- Swinging arm of a floor robot's right drive wheel; it holds motor, gears and wheel bearing. 30,000 a year.
- Datum: motor axis, which is also the pivot, and the motor's face. x runs to the wheel axle, z outboard.
- Motor: 24.4 mm can behind the face, 6.4 mm boss, two M3 holes 17 mm apart.
- Gear pins: 2 mm, at x = 14 and 32, from z = -0.8.
- Gears: 22.7, 30.7 and 34.7 mm across, at x = 14, 32 and 53.6; they start at z = 4.7, 2.4 and 2.4, the second with its pinion; its 30.7 mm wheel starts at z = 8.4.
- Wheel bearing: 8 x 16 x 5 mm at x = 53.6, z = -9.5 to -4.5.
- Cover: closes the mouth at z = 12.5; screws at (19, ±14.6) and (74.6, 0).
- Pivot saddle: 28.3 mm bore, z = -20.7 to -22.7.
- Spring: 13 N toward the axle, hooked on 26 mm above the pivot at z = 10.5.
- At 24 degrees of drop, a face 2 mm ahead of the pivot and 23 to 26 mm above it must press a switch.
- Wheel load: up to 62 N upward at z = -10.5. Dusty surroundings.

The gear centres must hold while 62 N bends the arm, so I choose glass-filled nylon, PA6-GF30, injection moulded as a closed-sided tray. Floor and walls are about 2 mm thick, and the largest gear clears the wall by about 0.6 mm at its rounded foot.

- **Pivot.** A 30 mm sleeve encloses most of the motor, and its end steps down to a 28 mm journal. The motor's housing is thus the pivot too.
- **Bearing.** It sits in a 20.2 mm boss on the wheel's side, only 3.5 mm from the load's plane. Eight crush ribs, 0.09 mm tight, take up the mould's scatter, and a wider mouth leads the bearing in.
- **Pins.** They stand in blind seats with chamfered mouths; the cover traps them.
- **Spring.** A 4 mm thick lug has an open slot, so the loop drops in from above.
- **Switch.** A finger leans 24 degrees away from the axle, so it stands vertical at full drop.

The tray opens toward the cover, the lug's slot, sleeve and bearing seat the other way, so two mould halves suffice.

The model, in build123d:

```python
"""Right gear case. It is drawn as the left one, with y up, and mirrored at the end, so that -y is up."""

import math
from functools import cache
from build123d import *

DRAFT = 0.6
WALL = 2
SMALL_BOSS = 4.8
SMALL_PILOT = 1.75
LEAD_IN = 0.3
CORNER = 1  # radius between walls, inside
FINE = 0.5
COARSE = 0.8
PINION_TEETH, FIRST_TEETH, SECOND_TEETH, OUTPUT_TEETH = 12, 44, 60, 42  # 64.2 : 1
STAGE = FINE * (PINION_TEETH + FIRST_TEETH) / 2
SECOND_AT = STAGE + FINE * (PINION_TEETH + SECOND_TEETH) / 2
ARM = SECOND_AT + COARSE * (PINION_TEETH + OUTPUT_TEETH) / 2
ARM_Y, ARM_DROP, CASE_DEPTH, NOSE_R, TAIL_R = 119.5, 24, 12.5, 15.2, 20.2
CASE_SCREWS = [(19, -14.6), (19, 14.6), (ARM + 21, 0)]
JOURNAL_D = 28
LUG_HEIGHT = 26
LUG_R = 4
FINGER = (-4.4, -2, 14, 27.5)
BEARING_AT = -9.5
PIN_SEAT = 2.05
WELL = (-72, 38, 98.8, 136.4)
MOTOR_D, MOTOR_HOLES = 24.4, 17  # size 370 can


def polar(radius, degrees):
    return radius * math.cos(math.radians(degrees)), radius * math.sin(math.radians(degrees))


def both(*points):
    return [(x, side * y) for x, y in points for side in (-1, 1)]


def rect(x0, x1, y0, y1, r=0):
    with BuildSketch() as sketch:
        with Locations(((x0 + x1) / 2, (y0 + y1) / 2)):
            if r:
                RectangleRounded(abs(x1 - x0), abs(y1 - y0), r)
            else:
                Rectangle(abs(x1 - x0), abs(y1 - y0))
    return sketch.sketch


def discs(d, *centres):
    with BuildSketch() as sketch:
        with Locations(*[centre[:2] for centre in centres or [(0, 0)]]):
            Circle(d / 2)
    return sketch.sketch


def oval(r0, length, r1):
    """Two circles on the x axis and their tangents."""
    angle = math.degrees(math.acos((r0 - r1) / length))
    (x0, y0), (x1, y1) = polar(r0, angle), polar(r1, angle)
    with BuildSketch() as sketch:
        with BuildLine():
            Line((x0, y0), (length + x1, y1))
            ThreePointArc((length + x1, y1), (length + r1, 0), (length + x1, -y1))
            Line((length + x1, -y1), (x0, -y0))
            ThreePointArc((x0, -y0), (-r0, 0), (x0, y0))
        make_face()
    return sketch.sketch


def merged(*sketches, less=()):
    with BuildSketch() as sketch:
        add(list(sketches))
        if less:
            add(list(less), mode=Mode.SUBTRACT)
    return sketch.sketch


def drafted(sketch, z0, z1, taper=DRAFT, on=Location()):
    """The sketch at z0, extruded to z1. It narrows on its way by taper, or widens if that is negative."""
    neutral, solids = Plane((0, 0, z0), z_dir=(0, 0, z1 - z0)), []
    for face in sketch.faces():
        solid = Solid.extrude(Pos(0, 0, z0) * face, (0, 0, z1 - z0))
        if taper:
            solid = solid.draft([wall for wall in solid.faces() if abs(wall.normal_at().Z) < 0.5], neutral, taper)
        solids.append(on * solid)
    return solids


def pad(sketch, z0, z1, taper=DRAFT, on=Location()):
    add(drafted(sketch, z0, z1, taper, on))


def pocket(sketch, z0, z1, taper=DRAFT, on=Location()):
    add(drafted(sketch, z0, z1, taper, on), mode=Mode.SUBTRACT)


def tray(sketch, mouth, floor, taper=DRAFT, on=Location()):
    """A pocket whose floor is rounded into its walls."""
    for solid in drafted(sketch, mouth, floor, taper):
        add(on * solid.fillet(CORNER, solid.edges().filter_by_position(Axis.Z, floor - 0.01, floor + 0.01)), mode=Mode.SUBTRACT)


def lead_in(d, mouth, toward, *centres, size=LEAD_IN, on=Location()):
    """A chamfer at the mouth of round holes."""
    pocket(discs(d + 2 * size, *centres), mouth, mouth + math.copysign(size + 0.1, toward - mouth), 45, on)


def ribbed_bore(d):
    """Eight crush ribs, 0.09 tight, take up the mould's scatter."""
    return merged(discs(d + 0.4), less=[discs(1.6, *[polar((d - 0.09 + 1.6) / 2, 45 * k) for k in range(8)])])


def bearing_seat(d, centre, floor, mouth):
    """Ribbed at its floor, with a wider mouth that leads the bearing in."""
    grip = floor + math.copysign(2.7, mouth - floor)
    pocket(Pos(*centre) * ribbed_bore(d), floor, grip, 0)
    pocket(discs(d + 0.7, centre), grip, mouth, -3)


def case_plan(inset):
    return oval(NOSE_R - inset, ARM, TAIL_R - inset)


@cache
def make_left_gear_case():
    shoulder, pins = WELL[2] + 0.3 - ARM_Y, [(STAGE, 0), (SECOND_AT, 0)]
    with BuildPart() as part:
        pad(merged(case_plan(0), discs(SMALL_BOSS + 0.4, *CASE_SCREWS)), 0, CASE_DEPTH, -DRAFT)
        pad(rect(-LUG_R, LUG_R, 0, LUG_HEIGHT + LUG_R, LUG_R - 0.1), CASE_DEPTH, CASE_DEPTH - 4)
        pad(Rot(0, 0, ARM_DROP) * rect(*FINGER), 0, CASE_DEPTH, -DRAFT)  # presses the drop switch in the last 5 degrees
        tray(case_plan(WALL - 0.1), CASE_DEPTH, WALL)
        pad(discs(SMALL_BOSS, *CASE_SCREWS), WALL, CASE_DEPTH)
        pocket(Pos(0.5, LUG_HEIGHT) * Rot(0, 0, 135) * rect(-1, 8, -0.9, 0.9, 0.85), CASE_DEPTH - 4, CASE_DEPTH)  # the spring's loop drops into this slot
        pocket(discs(SMALL_PILOT, *CASE_SCREWS), CASE_DEPTH, WALL)
        # Sleeve round the motor; its end is the arm's inner journal
        pad(discs(2 * NOSE_R - 0.4), 0, shoulder)
        pad(discs(JOURNAL_D), shoulder, shoulder - 3, 1)
        pad(discs(5, *pins), 0, -2, 0)
        pocket(discs(MOTOR_D + 0.2), 0, shoulder - 3, -DRAFT)
        pocket(merged(discs(6.5), discs(3.2, *both((0, MOTOR_HOLES / 2)))), 0, WALL, 0)
        pad(discs(4.6, pins[0]), WALL, 4.5, 0)
        pad(discs(4.6, pins[1]), WALL, WALL + 0.2, 0)
        pocket(discs(PIN_SEAT, *pins), -0.8, WALL, 0)
        pocket(discs(PIN_SEAT, *pins), WALL, 4.5, -1)
        lead_in(PIN_SEAT, 4.5, 0, pins[0])
        lead_in(PIN_SEAT, WALL + 0.2, 0, pins[1])
        # Seat of the 688 bearing
        pad(discs(20.2, (ARM, 0)), 0, BEARING_AT)
        fillet(part.edges().filter_by(GeomType.CIRCLE).sort_by_distance((ARM - 10.1, 0, 0))[0], CORNER)
        bearing_seat(16, (ARM, 0), BEARING_AT + 5, BEARING_AT)
        pocket(discs(14.2, (ARM, 0)), BEARING_AT + 5, WALL)
    return part.part


piece = make_left_gear_case()

with BuildPart() as part:
    add(piece)
    mirror(about=Plane.XZ, mode=Mode.REPLACE)

result = part.part
```
